So that a robot can turn a little more than half a turn each way from its middle position, its end stop has to swing aside. It pivots on an upright 30 mm pin, 400 mm from the robot's axis, between a seat and a pin head 36.5 mm above it. A stop pin with a 54 mm rubber sleeve travels round that axis at 272 mm radius, 8.5 to 43.5 mm above the seat. It pushes the stop 25° to either side, where a flat cheek takes the load. Each cheek lies 32 mm from the pivot's axis, 18° off the centre line, and reaches from 54 to 116 mm along; its ends are rounded by 5 mm, so it is flat from 59 to 111 mm. At the stop's height the base has a round neck, 240 mm in radius about the robot's axis. On the way back the pin must free the stop again. The load is 29 kN from the drive, and about 180 kN once in an overrun. The yearly number is 200.

The cheeks draw the sides. A 32 mm radius round the pivot, tapering to 16 mm at 135 mm, gives flanks that lie flat on a cheek at 25°. The sleeve then strikes about 117 mm out, 3 mm past the end of the cheek's flat at 114 mm. Its push is square to the flank and so leans inward, and meets the cheek at 113 mm. The load goes straight through the steel and hardly bends it.

The nose is the delicate part. It narrows to a 6 mm radius and ends 157 mm from the pivot. Halfway across it passes the base's neck with 3 mm to spare, so it can't be made longer. With the dog swung over, its tip lies 266 mm from the robot's axis, inside the pin's 272 mm circle, so the returning pin pushes it back. A nose that ended less than about 149 mm from the pivot would lie outside that circle, and the pin could jam it against the cheek.

I mill it from C45 flat, 36 mm thick, which leaves 0.5 mm under the pin's head, and bore it 30 mm. At first touch the load lands only about 1 mm inside the end of the cheek's flat. The drive's 29 kN squash the sleeve's 7 mm wall by well over 2 mm, and that moves the load out past this end. The dog then bears hardest on the end of the flat, and the pivot pin keeps it from tipping. Even the 29 kN may leave a line there, which does no harm. At 180 kN I expect a dent near the cheek's end; a crash test must show how deep.

CAD program (FreeCAD, mm):

```python
"""Stop dog."""

import math
import FreeCAD as App
import Part
from FreeCAD import Vector

DOG = [(0, 32), (135, 16), (151, 6)]
DOG_THICK = 36
DOG_BORE = 30
DOG_BORE_LEAD = 0.5


def polar(radius, angle):
    return radius * math.cos(math.radians(angle)), radius * math.sin(math.radians(angle))


def point_on(circle, angle):
    x, radius = circle
    a, b = polar(radius, angle)
    return Vector(x + a, b, 0)


def hull(circles):
    """The outline drawn tight round circles (x, radius) that lie in a row."""
    angles = [math.degrees(math.acos((r0 - r1) / (x1 - x0)))
              for (x0, r0), (x1, r1) in zip(circles, circles[1:])]
    tour = circles + circles[-2::-1]
    turns = [-angle for angle in angles] + angles[::-1]
    edges = []
    for before, circle, start, end in zip(tour, tour[1:], turns, turns[1:] + [turns[0] + 360]):
        edges.append(Part.LineSegment(point_on(before, start), point_on(circle, start)).toShape())
        edges.append(Part.Arc(point_on(circle, start), point_on(circle, (start + end) / 2), point_on(circle, end)).toShape())
    return Part.Face(Part.Wire(edges))


dog = hull(DOG).extrude(Vector(0, 0, DOG_THICK))
dog = dog.cut(Part.makeCylinder(DOG_BORE / 2, DOG_THICK + 2, Vector(0, 0, -1)))
dog = dog.cut(Part.makeCone(DOG_BORE / 2, DOG_BORE / 2 + DOG_BORE_LEAD, DOG_BORE_LEAD,
                            Vector(0, 0, DOG_THICK - DOG_BORE_LEAD)))

result = dog
Part.show(result)
```
